The output shaft of a small gearmotor drives one host gear that pushes it from one side. Distances are from the motor's mounting face. The host gear's face lies 11 to 16 mm ahead and needs an 11-tooth pinion: module 0.3, 20°, profile shift +0.12.

A lined bush of 4 mm bore runs from 0.8 mm ahead to 2.2 mm behind, and one of 3 mm bore from 4.6 to 7.6 mm behind. Between them a thrust face at 4.55 mm carries a 0.2 mm shim of 3.4 mm bore, which must take a 100 N push. The gear carrier that turns the shaft is 2.5 mm thick, begins 8.1 mm behind, and goes on from the rear after the shaft is in its bushes.

Torque is 0.15 N·m continuous and 0.3 N·m peak, which puts 97 and 193 N on the teeth. Yearly need: 5,000.

The pinion's nominal tip circle is 3.97 mm, almost the front journal's size, so the teeth are cut in the shaft itself. It is turned, milled and hobbed in 420 stainless steel, then hardened for the teeth and ground on both journals to 3.98 and 2.98 mm, 0.02 mm under their bushes.

Bending peaks at the middle of the front bush: 97 × 14.45 mm on a 3.98 mm section is 226 MPa, and 451 MPa at peak torque. The hob's run-out ends about 7.8 mm ahead of the mounting face, so that section stays plain. The step to the rear journal has a 0.2 mm radius and sees 180 MPa at rated torque.

The rear end is a hexagon, 2.54 mm across flats, pressed into the carrier. Its corners measure 2.93 mm, so it passes through the 3 mm bush, and it needs no key or pin.

The part in build123d (millimetres):

```python
"""Output shaft. z = 0 is the mounting face, and +z points to the rear. The front journal is plain where it is bent most (226 MPa at rated torque against one wheel);
the shoulder that takes the thrust lies close to the rear bush (180 MPa)."""

import math
from build123d import *

FLANGE_L = 6.5
EDGE = 0.1  # broken edge at the shoulder
LEAD = 0.3  # lead-in at the pinion's front end
SMALL_LEAD = 0.15  # lead-in at the hexagon's end
OUTPUT_RUN = 0.02
HEX_PRESS = 0.04
END_PLAY = 0.05
SHAFT_D = 4
STUB_D, SHOULDER_R = 3, 0.2  # the rear journal, and the radius at its shoulder
JOURNAL_D, REAR_JOURNAL_D = SHAFT_D - OUTPUT_RUN, STUB_D - OUTPUT_RUN
SHAFT_OUT = 16.5
PINION_MODULE, PINION_TEETH, PINION_SHIFT = 0.3, 11, 0.12
PINION_L = 5.5  # at full depth; the gaps run out behind it
HOB_D, HOB_SWING = 16, 25  # the run-out is an arc of the hob, over so many degrees
HEX_AF = 2.5  # drives the shaft from its carrier
SHIM_T = 0.2
BUSH_L = 3
BUSH_STRAY = 0.25
SPIGOT_L = 2.5
RECESS_L = 1.1
REAR_SEAT_L = BUSH_L + BUSH_STRAY + 2 * END_PLAY  # the land that takes the thrust; the longest bush stays under both its faces
PRESSURE_ANGLE = 20
BACKLASH = 0.02
OUTPUT_CARRIER_T = 2.5
RECESS_AT = FLANGE_L + SPIGOT_L - RECESS_L
REAR_SEAT_AT = RECESS_AT - REAR_SEAT_L
SHOULDER_AT = REAR_SEAT_AT - SHIM_T - END_PLAY
OUTPUT_CARRIER_AT = RECESS_AT + SHIM_T
UP = (Align.CENTER, Align.CENTER, Align.MIN)


def polar(r, angle):
    return r * math.cos(math.radians(angle)), r * math.sin(math.radians(angle))


def rims(part, *places):
    """The round edges about the axis at each (diameter, z)."""
    return [e for e in part.edges().filter_by(GeomType.CIRCLE) for d, z in places
            if abs(2 * e.radius - d) < 0.004 and (e.arc_center - Vector(0, 0, z)).length < 0.004]


def flank(module, teeth, shift, thinning, root_d, tip_d):
    """An involute flank from root to tip: radius, and angle from the middle of the tooth."""
    alpha = math.radians(PRESSURE_ANGLE)
    base = module * teeth / 2 * math.cos(alpha)
    half = (math.pi / 2 + 2 * shift * math.tan(alpha) - thinning / module) / teeth + math.tan(alpha) - alpha
    start = max(base, root_d / 2)
    radii = [root_d / 2] * (root_d / 2 < base) + [start + (tip_d / 2 - start) * f for f in (0, 0.1, 0.3, 0.6, 1)]
    rolls = [math.acos(min(base / r, 1)) for r in radii]
    return [(r, math.degrees(half - math.tan(roll) + roll)) for r, roll in zip(radii, rolls)]


root_d = PINION_MODULE * (PINION_TEETH - 2.5 + 2 * PINION_SHIFT)
side = flank(PINION_MODULE, PINION_TEETH, PINION_SHIFT, BACKLASH, root_d, SHAFT_D + EDGE)
half = 180 / PINION_TEETH
run_out = -SHAFT_OUT + PINION_L
with BuildPart() as gap:
    with BuildSketch(Plane.XY.offset(run_out)) as section:
        with BuildLine():
            low, high = ([polar(r, way * (half - a)) for r, a in side] for way in (-1, 1))
            Polyline(low[1], low[0], high[0], high[1])
            Spline(*low[1:])
            Spline(*high[1:])
            ThreePointArc(low[-1], (side[-1][0], 0), high[-1])
        make_face()
    face = section.sketch.face()
    extrude(face, PINION_L + LEAD, dir=(0, 0, -1))
    revolve(face, Axis(((root_d + HOB_D) / 2, 0, run_out), (0, 1, 0)), HOB_SWING)
with BuildPart() as p:
    with Locations((0, 0, -SHAFT_OUT)):
        Cylinder(JOURNAL_D / 2, SHAFT_OUT + SHOULDER_AT, align=UP)
    Cylinder(REAR_JOURNAL_D / 2, OUTPUT_CARRIER_AT, align=UP)
    chamfer(rims(p, (JOURNAL_D, -SHAFT_OUT)), LEAD)
    chamfer(rims(p, (JOURNAL_D, SHOULDER_AT)), EDGE)
    fillet(rims(p, (REAR_JOURNAL_D, SHOULDER_AT)), SHOULDER_R)
    with BuildSketch(Plane.XY.offset(OUTPUT_CARRIER_AT)):
        RegularPolygon((HEX_AF + HEX_PRESS) / 2, 6, major_radius=False, rotation=30)
    extrude(amount=OUTPUT_CARRIER_T)
    with BuildSketch(Plane.XZ), Locations((HEX_AF / 2 - SMALL_LEAD, OUTPUT_CARRIER_AT + OUTPUT_CARRIER_T)):
        Polygon((0, 0), (HEX_AF / 2, -HEX_AF / 2), (HEX_AF / 2, 0), align=None)
    revolve(axis=Axis.Z, mode=Mode.SUBTRACT)
    with PolarLocations(0, PINION_TEETH, half):
        add(gap.part, mode=Mode.SUBTRACT)

result = p.part
```
